Inside the tip of each hollow drone arm sit two 40 A speed controllers, 55 x 26 x 7.5 mm, and two phase sockets, 13 x 6 x 16.6 mm, which have to slide in and out as one unit; 600 units a year. The arm is a thin-walled tube, 35 mm high and 19 mm wide inside and 38 mm high outside. An M3 bolt enters from above and another from below, 13 mm back from the tube's open end, each reaching 6.5 mm inside and pulling with up to 240 N, and the tube must not be crushed; the socket mouths lie flush with the open end, and the controllers start 45.5 mm inward of the bolts.

The tube's width decides the layout. Two controllers take 15 of the 19 mm, so a 3.5 mm web between them leaves 0.5 mm in all. I mill the piece from 6061 because the web also has to carry heat away from the controllers.

At the bolts the web meets a post 6 mm square and 34.8 mm high. It fills the tube to within 0.2 mm, so the bolts tighten against metal and not against thin walls. Each end is tapped M3, 8 mm deep. At 240 N a bolt sees about 48 MPa.

The web is 10 mm high and runs 88 mm inward, along most of the controllers' length. Outward of the post it stays 6 mm thick as a nose, with a socket on each side. A bar 37 mm high at the end of the nose meets the sawn end of the tube, which lines the threads up with the bolt holes. The 4.2 mm inside corners suit an ordinary cutter.

The model, in build123d:

```python
"""Controller carrier. Slides into the arm's tip with a speed controller on each side of its web; its post, at the origin, takes the two tip bolts, and its nose the phase sockets."""

from build123d import *

PITCH = {2.5: 0.45, 3: 0.5, 4: 0.7, 5: 0.8, 6: 1, 10: 1}  # M10 is fine
POST_THREAD = 8
ARM_H = 38
ARM_WALL = 1.5
TUBE_SHORT, TIP_BOLT = 24, 37  # back from the motor's axis
ESC_BACK = 110
CARRIER_POST, CARRIER_WEB = (6, ARM_H - 2 * ARM_WALL - 0.2), (3.5, 10, ESC_BACK - TIP_BOLT + 15)  # thickness, height and length of the web
CARRIER_STOP = (2.5, ARM_H - 1)  # a bar that meets the arm's end


def aim(origin, z_dir=(0, 0, 1), x_dir=None):
    return Plane(origin, x_dir=x_dir, z_dir=z_dir).location


def rod(start, way, d, length, mode=Mode.ADD):
    with Locations(aim(start, way)):
        Cylinder(d / 2, length, align=(Align.CENTER, Align.CENTER, Align.MIN), mode=mode)


def hole(mouth, way, d, depth):
    rod(mouth, way, d, depth, Mode.SUBTRACT)


def tapped(mouth, way, d, depth):
    """A blind thread, with the tap drill's run-out under it."""
    hole(mouth, way, d, depth)
    hole(mouth, way, round(d - PITCH[d], 2), depth + 3 * PITCH[d])


def block(x, y, z, radius=0, along=Axis.Z, mode=Mode.ADD):
    """A box between three pairs of coordinates, its edges along one axis rounded."""
    with BuildPart() as box:
        with Locations((sum(x) / 2, sum(y) / 2, sum(z) / 2)):
            Box(abs(x[1] - x[0]), abs(y[1] - y[0]), abs(z[1] - z[0]))
        if radius:
            fillet(box.edges().filter_by(along) if along else box.edges(), radius)
    add(box.part, mode=mode)


(side, high), (thick, web, long), mouth = CARRIER_POST, CARRIER_WEB, TIP_BOLT - TUBE_SHORT
with BuildPart() as part:
    with BuildSketch(Plane.XZ) as tee:
        Rectangle(side, high)
        with Locations((mouth, 0)):
            Rectangle(long + mouth, web, align=(Align.MAX, Align.CENTER))
            Rectangle(*CARRIER_STOP, align=(Align.MIN, Align.CENTER))
        fillet([v for v in tee.vertices() if -side < v.X < mouth + 1 and abs(v.Y) < web], 4.2)
    extrude(amount=side / 2, both=True)
    for s in (-1, 1):
        block((-long, -side / 2), (s * thick / 2, s * side), (-high, high), mode=Mode.SUBTRACT)
        tapped((0, 0, s * high / 2), (0, 0, -s), 3, POST_THREAD)

result = part.part
```
